Turning at up to about 470 rpm, this screw moves a plastic nut at about 24 mm/s and must hold it under 1,500 N, pushing or pulling, when the power is off. Greased friction is 0.08. Distances are from the thread-side face of its only thrust bearing, a 12 x 32 x 10 mm ball bearing. A hardened washer of 12.1 x 18 x 1.2 mm lies against that face. Next comes the hub of a plastic gear wheel, up to 26 mm, which brings in 1.7 N m at the peak. The middle of the nut, whose thread is 33 mm long, travels from 88 to 316 mm. A plain 8.3 mm bore, from 348 to 354.8 mm, steadies the far end. 200,000 a year.

470 rpm and 24 mm/s call for a 3 mm lead. On a 14 mm trapezoidal thread with one start that is a 4.4° lead angle, just under the 4.7° friction angle of its 15° flanks, so the load can't drive it back. At 12 mm diameter the angle would be 5.2°.

In C45 the 10.5 mm core buckles at about 12 kN with the nut 316 mm out. The thread runs from 39 to 345 mm, past the nut at both limits, and its ends are chamfered to below the root so that no feather edge is left.

Two flats, 12 mm apart, drive the wheel, and the full round behind them stops its hub. The bearing journal is 9.8 mm long in a 10 mm ring, so a washer and M6 screw in the tapped end clamp the ring. An undercut lets the hardened washer lie flat on the shoulder. The screw is turned, and its thread chased; an 8 mm spigot enters the far bore.

CAD program (CadQuery, mm):

```python
"""Lead screw, along z. z is zero at the bearing's thread-side face, and the thread lies toward -z, so the brief's distances are negative here."""

import math
import cadquery as cq

SCREW_D, SCREW_ROOT, PITCH, FLANK = 14, 10.5, 3, 15  # one start at 4.4 deg: it locks itself
SCREW_GROOVE = 0.96  # width at the root
MAIN_BEARING = (12, 32, 10)
HUB_END = 26
FLATS = 12
SUPPORT_WASHER = (12.1, 18, 1.2)  # DIN 988, hardened: the screw's shoulder is too low for the rounded corner of the 6201
UNDERCUT_D, UNDERCUT_W = 11.6, 0.8  # at that shoulder, so that the washer lies flat on it
SCREW_COLLAR, SCREW_RELIEF, THREAD_L = 4, 9, 306
SCREW_NECK = SCREW_ROOT - 0.1  # the relief; both ends of the thread are chamfered down to it
SPIGOT_D, SPIGOT_L = 8, 8.5
END_SCREW_D = 6


def tan(angle):
    return math.tan(math.radians(angle))


def turned(*corners):
    """The outline (radius, z) revolved about z."""
    return cq.Workplane("XZ").polyline(corners).close().revolve(360, (0, 0, 0), (0, 1, 0))


def thread_turn(root, mouth, width, flank, lead):
    """One right-handed turn of a thread's groove, width wide at radius root, and open at radius mouth."""
    half = width / 2 + abs(mouth - root) * tan(flank)
    path = cq.Wire.makeHelix(lead, lead, root)
    return (
        cq.Workplane("XZ")
        .polyline([(root, -width / 2), (mouth, -half), (mouth, half), (root, width / 2)])
        .close()
        .sweep(path, isFrenet=True)
    )


THREAD_TOP = -HUB_END - SCREW_COLLAR - SCREW_RELIEF
THREAD_END = THREAD_TOP - THREAD_L
SCREW_END = THREAD_END - SPIGOT_L
THREAD_CHAMFER = (SCREW_D - SCREW_NECK) / 2
SCREW_SHOULDER = -SUPPORT_WASHER[2]
JOURNAL_L = MAIN_BEARING[2] - 0.2
JOURNAL_FIT = 0.007
END_HOLE = (5, 19, 15)  # tap drill, its depth, depth of the M6 thread

r, neck, seat = SCREW_D / 2, SCREW_NECK / 2, (MAIN_BEARING[0] + JOURNAL_FIT) / 2
spigot, collar, (drill, deep, tapped) = SPIGOT_D / 2, -HUB_END - SCREW_COLLAR, END_HOLE
undercut, land = UNDERCUT_D / 2, SCREW_SHOULDER + UNDERCUT_W
groove = thread_turn(SCREW_ROOT / 2, r + 0.3, SCREW_GROOVE, FLANK, PITCH).val()

screw = turned(
    (0, SCREW_END), (spigot - 0.5, SCREW_END), (spigot, SCREW_END + 0.5), (spigot, THREAD_END), (neck, THREAD_END), (r, THREAD_END + THREAD_CHAMFER),
    (r, THREAD_TOP - THREAD_CHAMFER), (neck, THREAD_TOP), (neck, collar), (r, collar), (r, SCREW_SHOULDER), (undercut, SCREW_SHOULDER), (undercut, land), (seat, land),
    (seat, JOURNAL_L - 0.5), (seat - 0.5, JOURNAL_L), (0, JOURNAL_L),
)

# flats that drive the wheel
flat_y = (FLATS / 2 + r + 1) / 2
flats = (
    cq.Workplane("XY", origin=(0, 0, -HUB_END))
    .pushPoints([(0, flat_y), (0, -flat_y)])
    .rect(SCREW_D, r + 1 - FLATS / 2)
    .extrude(HUB_END + SCREW_SHOULDER)
)
screw = screw.cut(flats)

end_hole = turned(
    (0, 0), (END_SCREW_D / 2, 0), (END_SCREW_D / 2, -tapped), (drill / 2, -tapped), (drill / 2, -deep), (0, -deep - drill / 2 * tan(20))
)
screw = screw.cut(end_hole.translate((0, 0, JOURNAL_L)))

turns = [groove.moved(cq.Location((0, 0, k * PITCH))) for k in range(THREAD_END // PITCH - 1, THREAD_TOP // PITCH + 1)]
screw = screw.cut(cq.Workplane("XY").newObject(turns))  # chased on the lathe instead of rolled

result = screw
```
